- Carries the insulated cold tank of a laboratory circulator above its compressor.
- Coordinates in mm from the middle of the cabinet's front edge, on the bench: x right, y back, z up.
- Stands on four 12 mm posts, tops at z = 208.5, with M5 threads at (±70, 150 and 400).
- Tank: four M5 studs pass down at (±45, 140 and 370), through 14 mm spacers that rest on the deck. Tank, pump and coolant weigh about 12 kg (estimate).
- The tank's insulation begins at y = 105.
- Rear panel: inner face y = 417.5; M4 screws at x = ±45, z = 199.
- Below: compressor top z = 197.5, reaching x = ±73 and y = 373. A lagged pipe crosses under the left edge, up to z = 182.
- Hidden inside the cabinet; warm air below, and moisture may condense near the tank.
- Yearly need: 1,000.

The tank puts 12 × 9.81 / 4 = 29 N on each spacer. The spacers stand only 27 mm from the front posts and 39 mm from the rear ones, so the sheet bends over short spans. 1.5 mm is enough with folded edges.

The side flanges turn down to z = 192. They pass outside the compressor with 10.5 mm to spare, and stay 10 mm above the lagged pipe. The flat part clears the compressor's top by 11 mm.

At the rear a tongue 120 mm wide runs on to the rear panel and turns down there. Its two screws tie the deck to the panel, so the four posts do not have to resist sideways push alone. The tongue is narrower than the deck, which keeps its bend clear of the side bends.

I use galvanised DX51D, laser cut and bent. The zinc protects it from condensed moisture, and a hidden part needs no paint. The M5 holes are 6 mm, which lets posts and tank studs find their places.

The model, in CadQuery:

```python
"""Deck."""

import cadquery as cq

DEPTH = 420
SKIN = 1
SHEET = 1.5
REAR_Y = DEPTH - SKIN
FLANGE = 18
REAR_INSIDE = REAR_Y - SHEET
M5_CLEAR = 6
CLINCH_HOLE = 5.4
DECK_Z = 210
DECK_W = 170
POSTS = [(x, y) for x in (-70, 70) for y in (150, 400)]
FOAM = 15
TANK_L = 270
TANK_Y = 255
TANK_FRONT = TANK_Y - TANK_L / 2
TANK_REAR = TANK_Y + TANK_L / 2
TANK_FEET = [(x, TANK_Y + y) for x in (-45, 45) for y in (-115, 115)]

BEND_INSIDE = SHEET
BEND_OUTSIDE = BEND_INSIDE + SHEET
rim = DECK_Z - FLANGE


def block(width, front, rear, top, bends, radius):
    """Block standing on the rim level, with its bend edges rounded."""
    return (
        cq.Workplane("XY", origin=(0, front, rim))
        .box(width, rear - front, top - rim, centered=(True, False, False))
        .edges(bends)
        .fillet(radius)
    )


# Top with a flange down each side
front, rear = TANK_FRONT - FOAM, DEPTH - 10
top = block(DECK_W, front, rear, DECK_Z, "|Y and >Z", BEND_OUTSIDE).cut(
    block(DECK_W - 2 * SHEET, front, rear, DECK_Z - SHEET, "|Y and >Z", BEND_INSIDE)
)

# Rear flange
back = block(120, TANK_REAR, REAR_INSIDE, DECK_Z, ">Y and >Z", BEND_OUTSIDE).cut(
    block(120, TANK_REAR, REAR_INSIDE - SHEET, DECK_Z - SHEET, ">Y and >Z", BEND_INSIDE)
)

# Holes for the posts and tank feet, and for the rear panel's clinch nuts
deck_holes = (
    cq.Workplane("XY", origin=(0, 0, DECK_Z))
    .pushPoints(POSTS + TANK_FEET)
    .circle(M5_CLEAR / 2)
    .extrude(-2 * SHEET)
)
rear_holes = (
    cq.Workplane("XZ", origin=(0, REAR_Y, 0))
    .pushPoints([(x, DECK_Z - 11) for x in (-45, 45)])
    .circle(CLINCH_HOLE / 2)
    .extrude(4 * SHEET)
)

result = top.union(back).cut(deck_holes).cut(rear_holes)
```
